Wiring in a welding robot's elbow is reached through an opening at the back of the housing, which has to be shut in normal use. Datum: mid-plane and the height of the elbow axis.

- Opening: 72 mm wide, from 18 mm below the axis to 64 above
- Housing face: flat, 110 mm wide, from −36 to 83, its edges rounded
- M4 threads 43 mm to either side, at heights −17 and 63
- Keeps out spatter and grinding dust; carries no load
- Opened only for service
- 1,500 a year

A flat face and a flat opening need no more than a flat plate. It is laser cut from 1.9 mm DC01 steel, tumbled to take off the burr and powder coated. Steel shrugs off spatter that would mark a plastic lid, and a plate needs no mould.

The plate is 100 × 107 mm with 8 mm corners. It overlaps the opening by 14 mm at the sides, 12 mm below and 13 mm above, which gives the screws their place and leaves a broad closing face.

Four 4.5 mm holes let M4 button heads pull it flat. There is no bend and no stiffening: the span between screws is at most 86 mm, and nothing loads it.

CAD program (OpenSCAD, mm):

```openscad
// Rear cover, drawn lying on its outer face: x runs across from the mid-plane, y up from the elbow axis.

$fn = 96;
eps = 0.1;

CLEAR = 4.5;  // M4

function grid(du, dv, about = [0, 0]) =
    [for (s = [[-1, -1], [1, -1], [1, 1], [-1, 1]]) about + [s.x * du / 2, s.y * dv / 2]];

module oblong(u0, u1, v0, v1, r) {
    translate([u0 + r, v0 + r])
        offset(r = r)
            square([u1 - u0 - 2 * r, v1 - v0 - 2 * r]);
}

COVER_T = 1.9;
REAR_HOLES = grid(86, 80, [0, 23]);

difference() {
    linear_extrude(COVER_T)
        oblong(-50, 50, -30, 77, 8);
    for (p = REAR_HOLES)
        translate([p.x, p.y, -eps])
            cylinder(d = CLEAR, h = COVER_T + 2 * eps);
}
```
